A 50 mm pivot pin in a grapple has to turn with its jaw, so that it wears in its bushes and not in the jaw's own bores. This part ties pin and jaw together and keeps the pin from sliding through. We need 300 a year.

On the pin's end is a 40 mm spigot, 13 mm long, whose shoulder is level with the jaw cheek's outer face. A stop block is welded on that face, 10 mm thick and 74 mm wide, with its flat side 43 mm from the pin's axis. While the jaws close on a stone, dry bushes can drag the pin round with about 800 N m. The pin's shank is induction-hardened and ground later, and it is drawn out endways for repair. Stones strike this side of the jaw.

A flat against a flat holds a torque without any screw to lose. The part is laser-cut from 10 mm S355, which can be welded to the preheated pin and matches the block's thickness. It goes on before the shank is hardened, so the welding heat can't soften a finished surface.

The 40.2 mm hole drops over the spigot and leaves 3 mm of it standing out for the weld. One side is flat at 42 mm from the axis, 1 mm short of the block, so the pin can be pushed home without filing. It is 74 mm wide, and when the pin turns a degree or two its corner meets the block at about 36 mm from the axis. 800 N m then makes 22 kN there.

The other side is rounded at 37 mm. That leaves 17 mm of plate round the hole, and covers the 50 mm bore, so the pin can't slide through.

The part in build123d (millimetres):

```python
"""Pin flag."""

from math import radians, sin, tan
from build123d import *

WELD_PLAY = 0.2
FLAG_T = 10
FLAG_R = 37
FLAG_FLAT = 42
PIVOT_SPIGOT = 40


def outline(corners):
    """A face through corners (x, y), or (x, y, radius) where they are rounded."""
    points, turns, edges = [Vector(*c[:2]) for c in corners], [], []
    for k, here in enumerate(points):
        back, on = (points[k - 1] - here).normalized(), (points[(k + 1) % len(points)] - here).normalized()
        r, half = corners[k][2] if len(corners[k]) > 2 else 0, radians(back.get_angle(on)) / 2
        turns.append([here + back * r / tan(half), here + (back + on).normalized() * (r / sin(half) - r), here + on * r / tan(half)] if r else [here])
    for before, turn in zip(turns[-1:] + turns, turns):
        if (turn[0] - before[-1]).length > 1e-6:
            edges.append(Edge.make_line(before[-1], turn[0]))
        if len(turn) > 1:
            edges.append(Edge.make_three_point_arc(*turn))
    face = Face(Wire(edges))
    return face if face.normal_at().Z > 0 else -face


with BuildPart() as part:
    with BuildSketch():
        add(outline([(-FLAG_R, -FLAG_R, FLAG_R), (FLAG_FLAT, -FLAG_R, 1), (FLAG_FLAT, FLAG_R, 1), (-FLAG_R, FLAG_R, FLAG_R)]))
        Circle((PIVOT_SPIGOT + WELD_PLAY) / 2, mode=Mode.SUBTRACT)
    extrude(amount=FLAG_T)

result = part.part
```
